Each half of a split saddle seat hangs on a bracket that joins its steel pan to the stool's carrier; two per stool, 6,000 a year. The carrier's side is 3 mm sheet, leaning outward by 25 degrees, and the bracket stands against its inner face. Lengths run rearward from the carrier's datum, heights up the slope from the middle of its floor sheet. Screw holes for M8 are at lengths 14 and 100, height 14.5, and can be reached only from outside. The pan's underside is about 39 mm high at length −55, 35 at 0 and 50, 41 at 100 and 57 at 152. A cross arm at lengths 121 to 125 blocks everything below height 27. Ribs under the pan join the outer face at lengths 55 and 119.5 and rest on the top edge of the carrier's side, at height 26; the rear one is also screwed to the cross arm, further outboard. One half may carry 1,200 N.

This bracket shares a half's load with the ribs: both bear on the carrier's side, and the rear one's screw in the cross arm props the half outboard. The bracket ties pan and ribs together, so I run it under the pan as a spine from −55 to 152 mm, not just along the bolted part. It is laser cut from 4 mm S355 and welded to pan and ribs. Being flat, one blank serves left and right.

The upper edge follows the pan's underside. The lower edge comes down to height 3 between lengths 0 and 116, where the screws are, and then steps up to 30 to pass over the cross arm. Toward both ends it tapers to 6 mm deep, which saves weight where little load is left.

Screws come only from outside, so the threads must be fixed inside. Two 10.5 mm holes centre the collars of M8 weld nuts. The lower corners are rounded to 2 mm. Powder coat follows welding, with the threads masked.

The part in CadQuery (millimetres):

```python
"""Pan lug."""

import math
import cadquery as cq

LIFT_FOOT = 124
LIFT_MIN = 355
VALVE_H = 5
VALVE_GAP = 0.5
ADJUSTER_OUT = 3
LIFT_TOP = LIFT_FOOT + LIFT_MIN
WELD_GAP = 0.1
RAKE = 5
SHEET_T = 3
DECK_Z = 23
LEVER_D = 8
LEVER_Z = 2
CARRIER_X = 59.5
CARRIER_END = 121
FLARE = 25
LUG_T, LUG_FRONT, LUG_LOW, LUG_BOLTS, LUG_BOLT_AT = 4, 0, 3, (14, 100), 14.5
LUG_Y = (-55, 152)
LUG_EDGE = 18
LUG_BACK = CARRIER_END - 5
LUG_STEP = 30
RIB_TIP = 6
ARM_T = 4
COLLAR_D = 10.5
HALF_AT, HALF_ROLL = (102.5, 0, 550.5), 25  # the right half's own frame leans outward
NET_W, NET_L = 280, 420
SADDLE_NET = [  # heights of the pan's control net; rows from nose to tail, columns from the gap outward
    [108, 8, -16, -223, -363],
    [-110, 83, 115, -198, -216],
    [-215, -69, 15, -6, 13],
    [-29, -46, -8, 59, 57],
    [25, 39, 80, 91, 110]]
PAN_T = 2
MECH = cq.Location((0, 0, LIFT_TOP + VALVE_H + VALVE_GAP + ADJUSTER_OUT + LEVER_D / 2 - LEVER_Z), (1, 0, 0), RAKE)
RIGHT = cq.Location(HALF_AT, (0, 1, 0), HALF_ROLL)
SIDE = cq.Location((CARRIER_X, 0, DECK_Z + SHEET_T / 2), (0, 1, 0), FLARE) * cq.Location(cq.Plane.named("YZ"))  # middle of the carrier's right side
LUG = SIDE * cq.Location((0, 0, -(SHEET_T + LUG_T) / 2))  # middle of the lug that stands inside it


def saddle(p, up=0):
    """The point `up` above the pan's top face, over the place p of its plan."""
    def height(u, v):
        weight = lambda i, t: math.comb(4, i) * t ** i * (1 - t) ** (4 - i)
        return sum(z * weight(i, u / NET_W + 0.5) * weight(j, v / NET_L + 0.5) for j, row in enumerate(SADDLE_NET) for i, z in enumerate(row))
    z = height(p.x, p.y)
    return cq.Vector(p.x, p.y, z) + cq.Vector(z - height(p.x + 0.01, p.y), z - height(p.x, p.y + 0.01), 0.01).normalized() * up


def under_pan(plane, thickness, start, end, lower):
    """The outline of a plate about `plane` that stands on edge under the right pan from x = start to end; `lower` are its corners between its two tips."""
    def reach(x, face):
        up = 0
        for _ in range(20):
            p = cq.Vector(*(RIGHT.inverse * MECH * plane * cq.Location((x, up, face))).toTuple()[0])
            up += (saddle(p).z - PAN_T / (saddle(p, 1) - saddle(p)).z - p.z) * 0.8
        return up - WELD_GAP / 2
    top = [(x, min(reach(x, thickness / 2), reach(x, -thickness / 2))) for x in (start + (end - start) * k / 6 for k in range(7))]
    outline = cq.Workplane("XY").moveTo(*top[0])
    for k in (0, 2, 4):
        outline = outline.threePointArc(top[k + 1], top[k + 2])
    outline = outline.lineTo(top[-1][0], top[-1][1] - RIB_TIP)
    for corner in reversed(lower):
        outline = outline.lineTo(*corner)
    return outline.lineTo(top[0][0], top[0][1] - RIB_TIP).close()


foot = [(LUG_FRONT, LUG_EDGE), (LUG_FRONT, LUG_LOW), (LUG_BACK, LUG_LOW), (LUG_BACK, LUG_STEP), (CARRIER_END + 2 * ARM_T, LUG_STEP)]

# it runs on under the pan as a spine, and steps over the cross arm
lug = (
    under_pan(LUG, LUG_T, *LUG_Y, foot)
    .extrude(LUG_T / 2, both=True)
    .edges("|Z")
    .edges(cq.selectors.BoxSelector(
        (LUG_FRONT - 0.01, LUG_LOW - 0.01, -LUG_T),
        (CARRIER_END + 2 * ARM_T + 0.01, LUG_STEP + 0.01, LUG_T)))
    .fillet(2)
)

# for the weld nuts' collars
collars = (
    cq.Workplane("XY")
    .pushPoints([(y, LUG_BOLT_AT) for y in LUG_BOLTS])
    .circle(COLLAR_D / 2)
    .extrude(LUG_T, both=True)
)

result = lug.cut(collars)
```
